- The top frame of a wedge-shaped oil mist filter: it hangs the filter in a carrier plate, seats its gasket and lets the clean air out.
- Datum: the carrier plate's top face, at the filter's centre.
- Plate window: 115 × 381 mm, lengthened to 388 mm over its middle 53 mm. Filters hang side by side at 130 mm pitch.
- Gasket on top: 108 × 408 mm outside, 12 mm wide. It seals against a deck with a 76 × 376 mm slot.
- Below hang two end plates, inner faces 378.8 mm apart, with 3.1 mm holes at ±20 mm, 12 mm down.
- The media packs' inner faces are 74.3 mm apart at the datum and lean inward 4° going down. Suction pushes them inward, and the ribs between them start only 25 mm down.
- Loads: 243 N from the gasket, and 63 N of wet filter.
- Works in oil mist, and is lifted out at every filter change.
- Yearly need: 900.

The frame needs a flat rim for the gasket and something to hold the media's top edge. One sheet of 1.2 mm galvanised DX51D, laser cut and bent, gives both.

The rim is 126 × 410 mm. It overlaps the plate's window by 5.5 mm at each side and at least 11 mm at each end, and leaves 4 mm to the next filter.

Along the sides the gasket presses inboard of the window's edge, where no plate supports the rim. Lips 22 mm deep and 324 mm long are therefore folded down from the opening to stiffen it. They lean 4° with the media and stand about 0.3 mm behind it, so they also back the packs above the ribs.

The rim's flat ends 38 mm from the middle, level with the edge of the deck's slot; the folded lips narrow the passage to about 68 mm.

At each end a 60 mm tab folds down inside the end plate and takes two rivets. The four share the wet filter's weight: 63 / 4 = 16 N each.

The part in build123d (millimetres):

```python
"""Filter mouth. Tabs take the ends' rivets; lips stiffen the gasket's seat and back the media."""

from build123d import *

THIN = 0.6
T = 1.2
NEAR, FAR = SIDES = (-1, 1)
WEDGE_H = 450
WEDGE_D = 380
TAPER = 4
WEDGE_LIP = 22
MOUTH_W, MOUTH_TAB, MOUTH_LIP, MOUTH_FRAME = 76, 60, 324, (126, 410)
RIVET_HOLE, RIVETS = 3.1, [(-20, -12), (20, -12), (0, 11 - WEDGE_H)]
FROM_X = (Align.MIN, Align.CENTER)
CUT = Mode.SUBTRACT


def flange(edge, toward, length, height, t, angle=90, leg=None):
    """A flange that starts at the middle of a sheet's edge; a negative angle folds it down."""
    axis = Axis((0, 0, 2 * t), (0, -1, 0)) if angle > 0 else Axis((0, 0, -t), (0, 1, 0))
    with BuildPart() as p:
        with BuildSketch(Plane.YZ):
            Rectangle(length, t, align=(Align.CENTER, Align.MIN))
        revolve(axis=axis, revolution_arc=abs(angle))
        add(Box(height - 2 * t, leg or length, t, align=(*FROM_X, Align.MIN), mode=Mode.PRIVATE).rotate(axis, abs(angle)))
    return Pos(*edge) * Rot(Z=toward) * p.part


y = WEDGE_D / 2 - THIN + T
with BuildPart() as p:
    with BuildSketch():
        RectangleRounded(*MOUTH_FRAME, 4)
        Rectangle(MOUTH_W, 2 * y, mode=CUT)
    extrude(amount=T)
    for s in SIDES:
        add(flange((0, s * y), -90 * s, MOUTH_TAB, WEDGE_LIP, T, -90))
        add(flange((s * MOUTH_W / 2, 0), 90 + 90 * s, MOUTH_LIP, WEDGE_LIP, T, TAPER - 90))
    with BuildSketch(Plane.XZ), Locations(RIVETS[:2]):
        Circle(RIVET_HOLE / 2)
    extrude(amount=WEDGE_D, both=True, mode=CUT)

result = p.part
```
